Each shallow drawer in a tool cabinet is a folded tray, open at both ends. The same part has to close either end, so 16,000 are needed a year.

The tray, measured from its underside and the drawer's end plane:
- 0.8 mm sheet, 467 mm between the inside faces of its walls, which are 64 mm high. It starts 1.6 mm in from the end plane.
- Its rims are hemmed inward: each hem reaches 2.4 mm in from the wall's inside face and 8 mm down.

What else it does:
- At the front, the drawer's face is welded to its outside, with a 12 mm ledge beneath the tray.
- At the rear, a lock hook with a 15 mm deep foot is welded beneath the tray. A tug of 200 N must go straight into the drawer's floor.
- It supports the end of the floor under 30 kg, and hands touch its rim.

A hook welded to an upright wall would bend it, so this wall gets a foot, 15 mm deep, that runs 13.4 mm under the tray's floor. The hook or the front's ledge is welded to that foot, and a tug passes into the floor as shear in the spot welds. The foot also holds up the floor's edge.

Two side flanges, 15 mm long, lie against the inside of the tray's walls and overlap them by 13.4 mm, enough for spot welds. They stop at 55.2 mm, just below the tray's hems. The rim is level with the tray's at 64 mm and has the same open hem, 3.2 mm wide and 8 mm deep, ending 0.8 mm short of the tray's hems at each side.

All of it is 0.8 mm DC01, laser cut, folded on the brake and powder coated after welding. Nothing in it is handed, so one part serves front and rear.

CAD program (CadQuery, mm):

```python
"""Shallow end."""

import cadquery as cq

W = 533
POST = 19
T = 0.8
LAP = 15  # flanges for spot welds
OPENING_W = W - 2 * POST
SHALLOW = 113
SLIDE_T = 13.2  # side space of a standard 45 mm ball slide, 12.7 to 13.5, less 0.16 of powder coat
TRAY_W = OPENING_W - 2 * SLIDE_T
TRAY_DROP, TRAY_RISE = 36, 13
HEM = 8


def tray_height(front):
    return front - TRAY_DROP - TRAY_RISE


def make_end(front):
    """Front or rear wall of a tray: its side flanges lie inside the tray, its foot under the floor."""
    x, h = TRAY_W / 2 - T, tray_height(front)
    wall = (
        cq.Workplane("YZ")
        .moveTo(4 * T, h - HEM)
        .lineTo(4 * T, h - 2 * T)
        .threePointArc((2 * T, h), (0, h - 2 * T))
        .lineTo(0, T)
        .tangentArcPoint((2 * T, -T), relative=False)
        .lineTo(LAP, -T)
        .lineTo(LAP, 0)
        .lineTo(2 * T, 0)
        .tangentArcPoint((T, T), relative=False)
        .lineTo(T, h - 2 * T)
        .threePointArc((2 * T, h - T), (3 * T, h - 2 * T))
        .lineTo(3 * T, h - HEM)
        .close()
        .extrude(x - 4 * T, both=True)
    )
    flanges = (
        cq.Workplane("XY", origin=(0, 0, 3 * T))
        .polyline([(-x, LAP), (-x, 0), (x, 0), (x, LAP),
                   (x - T, LAP), (x - T, T), (T - x, T), (T - x, LAP)])
        .close()
        .extrude(h - HEM - 4 * T)
        .edges("|Z").edges("<<Y[1]").fillet(T)  # inside of the bends
        .edges("|Z").edges("<Y").fillet(2 * T)  # outside of the bends
    )
    return wall.union(flanges)


result = make_end(SHALLOW)
```
